A boat's rescue thruster hangs under a flat 2 mm fin, and the rim of its plastic nozzle sticks out past the fin's aft edge, where it gets knocked in handling. Protect that rim.

Datum: nozzle middle, x aft; heights from the fin's upper face.
- Fin edge at x = -4.
- Nozzle from x = -24 to 24, 97 mm across, its top 3.5 mm below the datum face. Its 78 mm bore, whose top is 13 mm below that face, must stay open. At the aft end it flares to 89 mm, and its top is 7.7 mm below the face there.
- The nozzle's foot, 22 mm wide, from x = -34 to 16, its top 2 mm below the datum face.
- Two M4 screws at x = -13 and -27 already hold the thruster's foot up against the fin, and can take another 2 mm of grip.

Knocks of about 50 N. Sometimes under water. 20 a year.

The two foot screws can hold one more layer of 2 mm, so the guard is a strip of 2 mm sheet under their heads and needs no fixings of its own. It is aluminium 5052-H32, laser cut, bent once, tumbled and anodised.

The strip is 30 mm wide and runs flat from x = -39 to 28, 4 mm past the nozzle's end. There it bends down by 50° into a 12 mm lip. The lip's edge ends about 10 mm below the fin's upper face. That covers the rim's top, 3.5 mm down, and stays 3 mm short of the 78 mm bore. It reaches 2 mm below the top of the flared mouth, but 13 mm aft of it, and hides less than 1% of the opening.

A 50 N knock on the lip's end acts 43 mm from the fin's edge. On a section of 30 x 2² / 6 = 20 mm³ that is 108 MPa, which the sheet takes without a set. The end moves about 1 mm, and the strip over the foot's aft end less than 0.5 mm, so it reaches neither the foot, 2 mm below the fin's upper face, nor the nozzle's rim, 3.5 mm below it.

CAD program (CadQuery, mm):

```python
"""Fin strap. Shields the nozzle's rim where it stands out from under the fin.
Drawn in the boat's coordinates: the brief's datum lies at x = 586, y = -12, z = 384."""

import math

import cadquery as cq

SHEET = 2  # the gauge of aluminium
BEND_R = 2
M4_CLEAR = 4.5
NOZZLE_HALF = 24
FOOT_SCREWS = (13, 27)
FIN_Z = 382
RESCUE_AT = (586, -12)

RESCUE_HOLES = [(RESCUE_AT[0] - x, RESCUE_AT[1]) for x in FOOT_SCREWS]

panel, y = FIN_Z + SHEET, RESCUE_AT[1]
fore, aft = RESCUE_HOLES[1][0] - 12, RESCUE_AT[0] + NOZZLE_HALF + 4
WIDTH, FLANGE, ANGLE = 30, 12, 50
inner, outer = BEND_R, BEND_R + SHEET


def bent(radius, angle, along=0):
    """The (x, z) of a point at a radius and angle round the bend, then along the flange from there."""
    a = math.radians(angle)
    return (
        aft + radius * math.sin(a) + along * math.cos(a),
        panel - BEND_R + radius * math.cos(a) - along * math.sin(a),
    )


strap = (
    cq.Workplane("XZ", origin=(0, y, 0))
    .moveTo(fore, panel)
    .lineTo(*bent(inner, 0))
    .threePointArc(bent(inner, ANGLE / 2), bent(inner, ANGLE))
    .lineTo(*bent(inner, ANGLE, FLANGE))
    .lineTo(*bent(outer, ANGLE, FLANGE))
    .lineTo(*bent(outer, ANGLE))
    .threePointArc(bent(outer, ANGLE / 2), bent(outer, 0))
    .lineTo(fore, panel + SHEET)
    .close()
    .extrude(WIDTH / 2, both=True)
)

# the corners at both ends
strap = strap.edges("|Z").fillet(3)
strap = strap.faces(">X").edges("not |Y").fillet(3)

strap = (
    strap.faces(">Z")
    .workplane(origin=(0, 0, 0))
    .pushPoints(RESCUE_HOLES)
    .hole(M4_CLEAR, SHEET)
)

result = strap
```
